This spring holds one wire, 0.5 to 10 mm², against a copper wall in a terminal block. There are two per block, so 600,000 a year.

Take the centre of a fixed plastic post, 3.1 mm across, as datum. Plastic flanks stand 2.6 mm from it above, and the room is 7.1 mm deep. The copper's top face lies 6.05 mm below, with an opening 4.7 mm wide from 0 to 8.8 mm outward. The opening's outer wall, where the wire lies, goes 3.9 mm down and leans 15° inward. The inner wall goes 3.6 mm down and leans 20° outward.

A 3.5 x 0.5 mm screwdriver pushed down from above must open the clamp by 4.4 mm, and it must close again afterwards. The wire must hold against a pull of 90 N. It works at up to 105 °C, and we cannot harden anything after forming.

With no hardening available, the spring is notched, parted and bent from ready-hard 301 strip. Strain at a given opening grows with thickness, so the strip is only 0.28 mm. Its small bends have a 1.2 mm inner radius, about four thicknesses.

In place, the loop has a 2.2 mm inner radius. It can turn on the 1.55 mm radius post, and its outside, at 2.48 mm, just clears the flanks. A pull on the wire then drives it against them.

The loop is 6.6 mm wide to use the room's depth. The clamping leg keeps that width for 5.6 mm, then steps to 4.4 mm to enter the 4.7 mm opening. Its bulge and kink flare the end toward the wire, where the screwdriver also bears. The edge stays sharp to bite.

The other leg tapers to 2.6 mm, so that it bends too and shares the loop's strain. Its foot, turned by 65°, braces low on the inner wall and stops the clamping leg at full opening.

With its loop bent 180°, the spring would only just touch both copper walls when the clamp is closed, so it would have no preload and would hold the thinnest wires weakly. The loop is therefore bent 176°, at an inner radius of 2.25 mm, so that the free legs stand 4° further apart and the edge about 0.9 mm further out. Squeezed into the opening, the loop closes to about 180° and 2.2 mm, and the spring presses on both walls before a wire goes in.

CAD program (build123d, mm):

```python
"""Clamp spring, free. Origin in the middle of the loop; the clamping leg leaves it along -y at +x, and the holding leg spreads from it by the preload.

The origin lies on the post's centre. In place, -y leans 32° outward from square to the copper's top face.
"""

from build123d import *

CORNER = 0.25
LEFT, RIGHT = SIDES = (-1, 1)
SPRING_T = 0.28  # strip of 0.011 inch, thin enough to spring back from its stop
SPRING_R, LOOP_R = 1.2, 2.25  # the loop closes to 2.2 in place
PRELOAD = 4  # degrees that the free legs stand further apart than in the closed clamp
HEEL = 25
BULGE = 20
KINK = 35
STOP_BEND = 65  # the holding leg bears low on the opening's inner wall, and its foot stops the clamping leg at an opening of 4.4
SPRING_FLATS = [0.6, 2.5, 4.7, 4.5, 1, 4.3]
SPRING_BENDS = [(-STOP_BEND, SPRING_R), (HEEL, SPRING_R), (PRELOAD - 180, LOOP_R), (-BULGE, SPRING_R), (KINK, SPRING_R)]
SPRING_W = 6.6
TAPERS = [(0, 4, 2.6), (5.6, 5.9, 4.4)]  # from, to, and the width beyond


def profile(points, radius=CORNER):
    """A face with rounded corners; a third number is that corner's own radius."""
    with BuildSketch(mode=Mode.PRIVATE) as sketch:
        with BuildLine():
            FilletPolyline([p[:2] for p in points], radius=[(*p, radius)[2] for p in points], close=True)
        make_face()
    face = sketch.face()
    return face if face.normal_at().Z > 0 else -face


r, reach = LOOP_R + SPRING_T / 2, sum(SPRING_FLATS)
with BuildPart() as spring:
    with BuildLine() as line:
        loop = CenterArc((0, 0), r, 0, 180 - PRELOAD)
        for side, end, flats, bends in ((-1, 1, SPRING_FLATS[2::-1], SPRING_BENDS[1::-1]), (1, 0, SPRING_FLATS[3:], SPRING_BENDS[3:])):
            leg = Line(loop @ end, loop @ end - (loop % end) * (side * flats[0]))
            for flat, (angle, inner) in zip(flats[1:], bends):
                arc = JernArc(leg @ 1, leg % 1, inner + SPRING_T / 2, side * angle)
                leg = Line(arc @ 1, arc @ 1 + (arc % 1) * flat)
    with BuildSketch(Plane(leg @ 1, (0, 0, 1), leg % 1)):
        Rectangle(SPRING_W, SPRING_T)
    sweep(path=line.wire())
    for side, (start, end, width) in zip(SIDES, TAPERS):
        with BuildSketch(Plane.YZ):
            add(profile([(-start, SPRING_W / 2), (-end, width / 2), (-reach, width / 2), (-reach, SPRING_W)], 0))
            mirror(about=Plane.XZ)
        extrude(amount=reach, dir=(side, 0, 0), mode=Mode.SUBTRACT)

result = spring.part
```
